Four pillars hold a small deck with a laser scanner above the floor of a serving robot. If the deck sways, the robot's map blurs.

- The floor's top and the deck's underside are 232 mm apart and parallel.
- The pillars stand on a rectangle of 132 x 64 mm.
- At the bottom an M4x16 screw comes up through 8 mm of floor; at the top another comes down through 6 mm of deck.
- Deck and scanner weigh about 0.3 kg.
- A hand that brushes the deck with 20 N sideways may move it 0.5 mm at most.
- All four must be equally long, or the deck will rock.
- The workshop has 3D printers, a sheet router, a small lathe and a mill.
- 48 are needed a year.

Sway sets the diameter, since the weight is only 3 N. I take 12.7 mm aluminium bar. As a cantilever 232 mm long, one pillar gives 3 x 69,000 x 1,277 / 232³ = 21 N/mm, and four give 85 N/mm. On a rigid floor, a 20 N push then moves the deck 0.24 mm, without counting on any help from the deck's own clamping.

Bright bar needs no turning on its outside. The lathe faces both ends to 232 mm, which makes the set equal, and breaks the edges by 0.5 mm.

Each end is tapped M4, 12 mm deep. The screws reach in 8 mm at the floor and 10 mm at the deck, so neither bottoms. Both ends are alike, and a pillar can't be fitted upside down.

The part in CadQuery (millimetres):

```python
"""Deck pillar."""

import cadquery as cq

LEAD_IN = 0.5
CLEARANCE = 20
FLOOR = 8
PILLAR, PILLAR_THREAD, Z_SCAN_DECK = 12.7, 12, 260
PILLAR_LONG = Z_SCAN_DECK - CLEARANCE - FLOOR


def turned(profile):
    """Points (radius, z), revolved about z."""
    return cq.Workplane("XZ").polyline(profile).close().revolve(360, (0, 0, 0), (0, 1, 0))


# tapped M4 at each end
pillar = cq.Workplane("XY").circle(PILLAR / 2).extrude(PILLAR_LONG).edges("%CIRCLE").chamfer(LEAD_IN)
for end, way in ((0, 1), (PILLAR_LONG, -1)):
    pillar = pillar.cut(
        turned([(r, end + way * z) for r, z in ((0, 0), (2, 0), (2, PILLAR_THREAD), (1.65, PILLAR_THREAD), (1.65, PILLAR_THREAD + 4), (0, PILLAR_THREAD + 5))])
    )

result = pillar
```
